- One of three idle rollers that squeeze a hose against a round track, to pump water samples.
- The track is 56 mm across. The hose is silicone, 4.8 mm bore and 8 mm outside, and must be pinched shut without being crushed.
- Each roller turns on a fixed 4 mm stainless pin, 18 mm from the rotor's axis. It runs between two cheeks 13.4 mm apart, and must clear the rotor's 20 mm core.
- The rotor makes 200 rpm, both ways, for a few minutes at a time. There is no lubrication, since oil could spoil the samples.
- The hose is changed with the rotor in place: it is pushed in from one side while the rotor is turned by hand.
- 180 a year.

Pinch sets the diameter. Two walls of the hose measure 2 x 1.6 = 3.2 mm. At 14.8 mm the roller reaches 18 + 7.4 = 25.4 mm from the axis, so 2.6 mm remains to the track. That squeezes the walls by about a fifth: shut, but not crushed. On the inner side it clears the core by 0.6 mm.

Acetal runs dry on a stainless pin and turns cleanly from bar. One chucking makes outside and bore together, so the roller runs true and the pinch stays even. The bore is 4.1 mm, for 0.1 of running play.

The length is 13 mm, 0.4 less than the gap between the cheeks. The bore of the flattened hose is about 7.5 mm wide, well within the 11 mm of full diameter. One end has a 1.5 mm chamfer, which leads a new hose under the roller; the other has only 0.5 mm.

The part in CadQuery (millimetres):

```python
"""Pump roller."""

import cadquery as cq

ROLLER_D = 14.8
ROLLER_L = 13
ROLLER_LEAD_IN = 1.5
PIN_D = 4
ROLLER_BORE = PIN_D + 0.1

r, bore = ROLLER_D / 2, ROLLER_BORE / 2
roller = (
    cq.Workplane("XZ")
    .polyline([
        (bore, 0),
        (r - 0.5, 0),
        (r, 0.5),
        (r, ROLLER_L - ROLLER_LEAD_IN),
        (r - ROLLER_LEAD_IN, ROLLER_L),
        (bore, ROLLER_L),
    ])
    .close()
    .revolve(360, (0, 0, 0), (0, 1, 0))
)

result = roller
```
